This closes a quadcopter's camera case and joins it to the battery box above. Volume: 100,000 a year. Sizes in mm from the ground under the aircraft's centre, x forward, z up.

- Lower half of the case: rim at z 13.3, x -22 to 13.3, 26.8 wide. Its screws, 1.4 thick, rise at (-17.5, -8.4) and (8.4, 8.4) to z 14.4; its 1.3 pins at (-17.5, 8.4) and (8.4, -8.4) to z 12.8.
- Circuit board: top at z 11.2, sheds up to 0.8 W.
- Battery box: floor at z 18.5, 23.6 wide. Each side wall has windows 3.4 wide at x -12.5 and 8.5, from z 22.8 to 24.6. The floor has holes of 2.35 at (-8, 9) and (11.5, -9), and air slots in between, which the battery covers.
- Two foam strips, 1 thick, go between case and box.
- Lens head: 9 wide, with 3 mm trunnions at x 18.5, z 13.3, between the halves. A rubber friction ring, 1 thick, sits on each trunnion. Its flat cable, 6 wide, enters in front; three 0.7 wires enter at x -4.5, on the right.

The camera must not rattle, and must come off again for repair.

The windows in the box invite a snap fit, so the lid is an ABS moulding whose side walls run up into four springy arms.

Each arm is free over 8.5 mm, from z 14.3 to its barb, and 1.2 mm thick at the root. The barb hooks about 0.6 mm into its window, so the arm strains by 1.5 x 1.2 x 0.6 / 8.5² = 1.5 % as it passes, which suits ABS for the few times a camera comes off. The barbs are square below, so a pull doesn't free them: a thin blade between arm and box must spring each one out by 0.6 mm.

The top lies at z 17.8, which squeezes the foam strips from 1 to 0.7 mm. They push the barbs down on their sills and stop the rattle. Two spigots of 2.2 mm enter the box's floor and take the side loads; they sit unevenly, so the camera fits only one way round.

Four bosses press on the board, two with pilot holes for the screws and two with holes for the pins. A window in the top lets warm air out into the 0.7 mm gap under the box. It leaves at the sides, since the battery covers the box's slots. Two cheeks in front close the upper halves of the lens head's bearings.

The model, in CadQuery:

```python
"""Camera lid."""

import math
import cadquery as cq

WALL = 0.95
COVER_WALL = 1.2
DRAFT = 1
SHUT_OFF = 3  # lean of the edges at which the halves of a mould slide shut on each other
PILOT_D = 1.1
BOSS_D = 3
BOX_Z = 18.5
FOAM_SQUEEZE = 0.3
BOARD_T = 0.8
CASE_TAIL = -22
CASE_NOSE = 13.3
CASE_HALF = 13.4
SPLIT_Z = 13.3
CLIPS, CLIP_W, CLIP_ROOT, CLIP_Z, CLIP_TOP, CLIP_TIP = [-12.5, 8.5], 2.8, 14.3, 22.8, 24.3, 11.25
STRIP_T = 1
LID_Z = BOX_Z - STRIP_T * (1 - FOAM_SQUEEZE)
SPIGOTS, SPIGOT_D, SPIGOT_IN = [(-8, 9), (11.5, -9)], 2.2, 0.9  # take the side loads, and fit the battery box one way round only
TILT_X = 18.5
TRUNNION_D = 3
CHEEK_Y = 5.3
CHEEK_T = 1.4
CHEEK_R = 4.4
CHEEK_H = 4.5
FORK_LEAD, FORK_LEAD_H = 0.4, 0.9  # lead-in for the friction rings
CAMERA_BOARD_Z = 10.4
CAMERA_SCREWS, CAMERA_PEGS, DOWEL_HOLE = [(-17.5, -8.4), (8.4, 8.4)], [(-17.5, 8.4), (8.4, -8.4)], 1.5
LEAD_X, LEAD_GAP = -4.5, 0.6
NECK_W = 6
TAIL_WAY = (11.5, 16.3)


def tan(angle):
    return math.tan(math.radians(angle))


def block(x0, x1, y0, y1, z0, z1):
    return cq.Workplane(origin=(x0, y0, z0)).box(x1 - x0, y1 - y0, z1 - z0, centered=False)


def post(x, y, d, z0, z1, draft=DRAFT):
    """A round boss, d across at z0, that widens toward z1."""
    cone = cq.Solid.makeCone(d / 2, d / 2 + (z1 - z0) * tan(draft), z1 - z0, cq.Vector(x, y, z0))
    return cq.Workplane(obj=cone)


def pad(x0, x1, y0, y1, z0, z1, draft=DRAFT, r=0):
    """A rib, wall or pocket with the given plan at z0, that widens toward z1."""
    wide, narrow = (z1, z0) if draft > 0 else (z0, z1)
    grow = max(abs(z1 - z0) * tan(draft), 0)
    plan = cq.Sketch().rect(x1 - x0 + 2 * grow, y1 - y0 + 2 * grow)
    if r:
        plan = plan.vertices().fillet(r + grow).reset()
    plane = cq.Plane(((x0 + x1) / 2, (y0 + y1) / 2, wide), (1, 0, 0), (0, 0, narrow - wide))
    return cq.Workplane(plane).placeSketch(plan).extrude(abs(z1 - z0), taper=abs(draft))


def case_body(z, wall):
    """Half of the camera case, from the split to the height z."""
    return pad(CASE_TAIL + wall, CASE_NOSE - wall, wall - CASE_HALF, CASE_HALF - wall, SPLIT_Z, z - wall, -DRAFT, 1.4 - wall * 0.75)


def fork_lead():
    """Bevels the inner edges of two cheeks at the split, so that they squeeze the friction rings as they close."""
    deep = SPLIT_Z + FORK_LEAD_H
    return (
        cq.Workplane("YZ", origin=(TILT_X - 3.2, 0, 0))
        .polyline([(-CHEEK_Y - FORK_LEAD, SPLIT_Z), (CHEEK_Y + FORK_LEAD, SPLIT_Z), (CHEEK_Y, deep), (-CHEEK_Y, deep)])
        .close()
        .extrude(CHEEK_R + 4)
    )


def cheeks(z):
    """The two half bearings of the lens head, from the split toward the height z."""
    trunnion = cq.Workplane("XZ").center(TILT_X, SPLIT_Z).circle((TRUNNION_D + 0.25) / 2).extrude(-10)
    return (
        cq.Workplane("XZ", origin=(0, CHEEK_Y, 0))
        .polyline([
            (CASE_NOSE - 0.5, SPLIT_Z),
            (TILT_X + CHEEK_R, SPLIT_Z),
            (TILT_X + CHEEK_R - 0.4, SPLIT_Z + CHEEK_H),
            (CASE_NOSE - 0.5, SPLIT_Z + CHEEK_H),
        ])
        .close()
        .extrude(-CHEEK_T)
        .faces(">Z").edges(">X").fillet(2.4)
        .intersect(pad(0, 30, CHEEK_Y, CHEEK_Y + CHEEK_T, SPLIT_Z, z, -DRAFT / 2))
        .cut(trunnion)
        .cut(fork_lead())
        .mirror("XZ", union=True)
    )


def case_notches():
    """Ways through the split for the sensor's flexible tail, and for the lead, which the two halves pinch."""
    way = [pad(CASE_NOSE - 2, CASE_NOSE + 1, -NECK_W / 2 - 1, NECK_W / 2 + 1, z, SPLIT_Z, SHUT_OFF) for z in TAIL_WAY]
    return [*way, block(LEAD_X - 2.6, LEAD_X + 2.6, -CASE_HALF - 1, 2 - CASE_HALF, SPLIT_Z, SPLIT_Z + LEAD_GAP)]


def clip_notch(x):
    return pad(x - CLIP_W / 2 - 1.45, x + CLIP_W / 2 + 1.45, CLIP_TIP + 0.3, CASE_HALF + 1, CLIP_ROOT, BOX_Z + 1, SHUT_OFF)


def under_barb(x, foot):
    """The room under a barb, down to the height foot: it opens a window in the lid's top."""
    return pad(x - CLIP_W / 2, x + CLIP_W / 2, CLIP_TIP, CASE_HALF - COVER_WALL, CLIP_Z, foot, SHUT_OFF)


def lid_window():
    """Lets the processor's heat out into the gap under the battery box."""
    return pad(CASE_TAIL + 7, CASE_NOSE - 4, -5.5, 5.5, LID_Z - 1.5, LID_Z + 1, r=2)


def clip(x):
    """A springy, tapering arm of the lid's wall, with a barb for the window of the battery box."""
    def on_wall(z, out=0):
        return CASE_HALF - COVER_WALL - (z - SPLIT_Z) * tan(DRAFT) + out, z

    half = CLIP_W / 2 - (CLIP_TOP - CLIP_Z) * tan(SHUT_OFF)
    return (
        cq.Workplane("YZ", origin=(x, 0, 0))
        .polyline([
            on_wall(CLIP_ROOT),
            on_wall(CLIP_ROOT, COVER_WALL),
            on_wall(CLIP_TOP, WALL),
            on_wall(CLIP_TOP),
            (CLIP_TIP, CLIP_Z + 0.3),
            (CLIP_TIP, CLIP_Z),
            on_wall(CLIP_Z),
        ])
        .close()
        .extrude(CLIP_W, both=True)
        .intersect(pad(x - half, x + half, 0, CASE_HALF + 1, CLIP_TOP, SPLIT_Z, SHUT_OFF))
    )


def make_camera_lid():
    lid = case_body(LID_Z, 0).cut(case_body(LID_Z, COVER_WALL)).union(cheeks(LID_Z))
    for x, y in SPIGOTS:
        lid = lid.union(post(x, y, SPIGOT_D, LID_Z, BOX_Z + SPIGOT_IN, -DRAFT))
    lid = lid.edges(">Z").chamfer(0.3)

    for x in CLIPS:
        for room in (clip_notch(x), under_barb(x, LID_Z - COVER_WALL)):
            lid = lid.cut(room).cut(room.mirror("XZ"))
    for x in CLIPS:
        arm = clip(x)
        lid = lid.union(arm).union(arm.mirror("XZ"))

    for spots, hole in ((CAMERA_SCREWS, PILOT_D), (CAMERA_PEGS, DOWEL_HOLE)):
        foot = CAMERA_BOARD_Z + BOARD_T
        for x, y in spots:
            lid = lid.union(post(x, y, BOSS_D + hole - PILOT_D, foot, LID_Z - 0.5))
        lid = lid.cut(cq.Workplane(origin=(0, 0, foot)).pushPoints(spots).circle(hole / 2).extrude(LID_Z - 1.8 - foot))

    for notch in [*case_notches(), lid_window()]:
        lid = lid.cut(notch)
    return lid


result = make_camera_lid()
```
